Design the front of a seed shooter's housing, which comes off to clear a jam or change a wheel. Datum: the hinge axis above the housing, x forward, y across, z up.

The rear tray ends at x = 2. It is 105 mm wide, from z = -12 down to -144, with 10 mm corners and 2 mm walls. Two posts for 2.9 mm screws end at x = 17, at y ±41, z -48. The tray's hinge ears, 42 mm wide in all, reach forward to x = 12 at the top, and a 20 mm seed tube leaves through the bottom on the z axis. The parts inside reach x = 15, and the motors need air. The next shooter leaves room up to x = 22. Nothing loads the cover but handling and vibration. It gets dust and splashed mud. Each drone has five, 150 a year.

The cover is a shallow tray in printed PA12, 17 mm deep with 2 mm walls. Its inner face lies at x = 17, right on the posts, so the screws clamp solid plastic and cannot bow it. Outside it ends at x = 19, 3 mm short of the neighbour's limit, with a 1 mm chamfer round the face.

Two screws make it quick to open once the shooter is off the drone, but both sit high. Lower down, two lips, 35 mm long, reach 3 mm into the rear tray with 0.2 mm of play and keep the walls in line. They do not pull the seam shut, so the cover's own stiffness has to.

The top is cut out 42.6 mm wide for the hinge ears, and the bottom has a 21 mm opening for the seed tube. Three slits, 2.6 mm high, in one side wall let warm air out.

The model, in OpenSCAD:

```openscad
// Shooter cover.

$fn = 96;

CASE_T = 38;
CASE_W = 105;
CASE_Z = [-144, -12];
CASE_R = 10;
CASE_WALL = 2;
CASE_SEAM = 2;
EAR_Y = [16.3, 21];
CASE_POSTS = [[-41, -48], [41, -48]];
SIDES = [-1, 1];
VENT = [7, 12];
CHAMFER = 1;

front = CASE_T / 2;
eps = 0.01;

// Extrudes a profile drawn in (y, z) along x.
module prism_x(span)
    translate([span[0], 0, 0])
        rotate([90, 0, 90])
            linear_extrude(span[1] - span[0])
                children();

module block(xs, ys, zs)
    translate([xs[0], ys[0], zs[0]])
        cube([xs[1] - xs[0], ys[1] - ys[0], zs[1] - zs[0]]);

function about(size, centre = 0) = [centre - size / 2, centre + size / 2];

module case_outline(inset = 0)
    offset(r = CASE_R - inset)
        translate([-CASE_W / 2 + CASE_R, CASE_Z[0] + CASE_R])
            square([CASE_W - 2 * CASE_R, CASE_Z[1] - CASE_Z[0] - 2 * CASE_R]);

module case_openings(vent) {
    translate([0, 0, CASE_Z[0] - 1])
        cylinder(d = 21, h = 6);
    for (z = [-70, -75, -80])
        hull()
            for (x = vent)
                translate([x, 4 - CASE_W / 2, z])
                    rotate([90, 0, 0])
                        cylinder(d = 2.6, h = CASE_W / 2 + 4);
}

module shell()
    difference() {
        hull() {
            prism_x([CASE_SEAM, front - CHAMFER]) case_outline();
            prism_x([CASE_SEAM, front]) case_outline(CHAMFER);
        }
        prism_x([CASE_SEAM - eps, front - CASE_WALL]) case_outline(CASE_WALL);
    }

module cover()
    difference() {
        union() {
            shell();
            for (side = SIDES) { // locating lips
                block([CASE_SEAM - 3, front - 1], about(1.6, side * (CASE_W / 2 - CASE_WALL - 1)), [-130, -95]);
                block([CASE_SEAM, front - 1], about(2, side * (CASE_W / 2 - CASE_WALL)), [-130, -95]);
            }
        }
        block([0, 15.5], about(2 * EAR_Y[1] + 0.6), [CASE_Z[1] - 5.3, 0]);
        prism_x([0, front + 1])
            for (post = CASE_POSTS)
                translate(post) circle(d = 3.2);
        case_openings(VENT);
    }

cover();
```
